This is the main plate of a 150 g quadcopter; it carries everything else. Datum: craft centre, x toward the tail.

- Motors at x ±27.4, y ±41.8 mm: four M2 on a 9 mm circle, at 45 degrees to the axes, with room for a shaft clip in the middle.
- Under each motor a clip-on guard grips two lobes reaching 7.3 mm outboard of the axis, with a waist behind them.
- Metal uprights 4.2 mm wide, each on one M2.5 screw, at (-34.6, ±10.5) and (38, ±9.75). Each has a flat shoulder 4.05 mm beyond its screw that must back onto this plate and stop the upright turning.
- M2 board patterns: 20 x 20 centred at x -16.4, 0 and 20; 16 x 16 at 0 and 16; one 25.5 to 26 mm board set diagonally at 0.

Worst load is 30 N upward at one motor. Keep it light. Carbon laminate isn't available. We need 500 a year, for outdoor use.

Thirty newtons at a motor about 24 mm out from the belly decides the section. I use FR4 sheet, 3 mm thick, drilled and routed in one piece, with arms 5.3 mm wide. Stress where a rear arm starts to flare is 30 x 24.3 / (5.36 x 3²/6) = about 91 MPa, against 415 MPa. Radii of 5 to 6.6 mm lead the arms into the belly.

Each end forks into two ears that stop 4 mm beyond their screws, 0.05 mm short of the shoulders. Ear corners are only R0.5 and R1, so the flat spans the whole 4.2 mm upright. Screw holes are 2.6 mm, close on M2.5, to limit turning.

The motor seats have 4.3 mm relief holes for the shaft clip. Board holes are 2.1 mm, because some lie 2.6 mm apart; the wall left is under 0.5 mm. Two short slots take opposite holes of the diagonal board. Four openings along the centre line save mass.

The model, in build123d:

```python
"""Bottom plate."""

import math
from build123d import *

WHEELBASE = 100
MOTOR_X = 27.4
MOTOR_Y = math.sqrt((WHEELBASE / 2) ** 2 - MOTOR_X**2)
BOTTOM_T = 3
NOSE_X, NOSE_Y = -34.6, 10.5  # screws of the hoops
TAIL_X, TAIL_Y = 38, 9.75  # screws of the tail brackets
EAR = 4  # from a screw to the end of the plate
EAR_IN_R, EAR_OUT_R = 0.5, 1  # tight corners keep an ear's end flat past both edges of its shoulder
SCREW_HOLE = 2.6  # close, so that the screw holds the shoulder against the ear
M2_HOLE = 2.2
BOARD_HOLE = 2.1  # M2, close: holes of neighbouring stacks lie only 2.6 apart
MOTOR_PCD = 9  # motors 1103 to 1204: four M2 on a 9 mm circle
SHAFT_RELIEF = 4.3
STACKS = [(-16.4, 20), (0, 20), (0, 16), (16, 16), (20, 20)]  # flight boards 20 x 20 and 16 x 16: middle along x, pitch
WHOOP_X, WHOOP_SLOT = 18.3, 3.1  # two opposite holes of a 25.5 or 26 mm board, set diagonally
ARM_W = 5.3
ARM_IN, ARM_OUT = MOTOR_X - ARM_W / 2, MOTOR_X + ARM_W / 2
BELLY_HOLE = 12.5
PAD_NECK = [(ARM_W / 2, -7.4, 5), (6.3, -3.4, 1.7)]
PAD_WAIST = (4.4, 0.8, 2.2)
PAD_LOBE = [(7.4, 5.2, 1.7), (4.7, 7.9, 2)]
PAD_NOTCH = (0, 4.5, 2.2)
NOSE_EAR = [(-37, 0, 12), (-34.9, 7.5, 1.2), (NOSE_X - EAR, 7.5, EAR_IN_R), (NOSE_X - EAR, 14, EAR_OUT_R), (-ARM_OUT, 14, 5)]
BELLY = [(-ARM_IN, 10.5, 6.6), (-14.5, 10.5, 4.3), (-11.8, 14.1, 3.3), (0, 11.2, 40), (11.2, 13.9, 3), (14.4, 11, 5), (ARM_IN, 11, 6.6)]
TAIL_EAR = [(ARM_OUT, 13.3, 5), (TAIL_X + EAR, 13.3, EAR_OUT_R), (TAIL_X + EAR, 6.8, EAR_IN_R)]
TAIL_NOTCH = [(35.2, 5.3, 6)]
FORK_WINDOW = [(-32.8, 4.6, 4.5), (-26.6, 4.6, 3), (-25, 3.5, 0.8), (-23.3, 5.5, 2.5), (-11.5, 5.5, 1.4), (-11.5, 2.6, 1.4), (-21.2, 2.6, 2.5)]
BOX_WINDOW_X, BOX_WINDOW = 13.2, (6, 10.2, 1.2)
FLARED_WINDOW = [(22.2, 0, 6), (21.1, 3.6, 1.1), (26, 4, 20), (32, 5.7, 1.4), (31.1, 0, 15)]
FRAME_SCREWS = [(x, side * y) for x, y in ((NOSE_X, NOSE_Y), (TAIL_X, TAIL_Y)) for side in (-1, 1)]
MOTORS = [(end * MOTOR_X, side * MOTOR_Y) for end in (-1, 1) for side in (-1, 1)]
BOARD_HOLES = sorted({(x + i * pitch / 2, j * pitch / 2) for x, pitch in STACKS for i in (-1, 1) for j in (-1, 1)})


def outline(corners):
    """A face through corners, each rounded by its radius."""
    with BuildSketch() as sketch:
        with BuildLine():
            FilletPolyline([c[:2] for c in corners], radius=[c[2] for c in corners], close=True)
        make_face()
    face = sketch.face()
    return face if face.normal_at().Z > 0 else -face


def both_sides(corners):
    """The corners of one side, followed by their mirror image in the centre line."""
    return corners + [(x, -y, r) for x, y, r in reversed(corners) if y]


def motor_pad(x=0, y=0):
    side = [*PAD_NECK, PAD_WAIST, *PAD_LOBE]
    return [(x + u, y + v, r) for u, v, r in [*((-u, v, r) for u, v, r in side), PAD_NOTCH, *reversed(side)]]


def bottom_outline():
    return outline(both_sides(NOSE_EAR + motor_pad(-MOTOR_X, MOTOR_Y) + BELLY + motor_pad(MOTOR_X, MOTOR_Y) + TAIL_EAR + TAIL_NOTCH))


def bottom_windows():
    with BuildSketch() as windows:
        Circle(BELLY_HOLE / 2)
        add(outline(both_sides(FORK_WINDOW)))
        add(outline(both_sides(FLARED_WINDOW)))
        with Locations((BOX_WINDOW_X, 0)):
            RectangleRounded(*BOX_WINDOW)
    return windows.sketch


def whoop_slots():
    with BuildSketch() as slots:
        with Locations((-WHOOP_X, 0), (WHOOP_X, 0)):
            SlotOverall(WHOOP_SLOT, BOARD_HOLE)
    return slots.sketch


def motor_screws():
    return PolarLocations(MOTOR_PCD / 2, 4, start_angle=45)


with BuildPart() as plate:
    extrude(bottom_outline(), BOTTOM_T)
    with BuildSketch():
        add(bottom_windows())
        add(whoop_slots())
    extrude(amount=BOTTOM_T, mode=Mode.SUBTRACT)
    with Locations(MOTORS):
        Hole(SHAFT_RELIEF / 2)
        with motor_screws():
            Hole(M2_HOLE / 2)
    with Locations(BOARD_HOLES):
        Hole(BOARD_HOLE / 2)
    with Locations(FRAME_SCREWS):
        Hole(SCREW_HOLE / 2)

result = plate.part
```
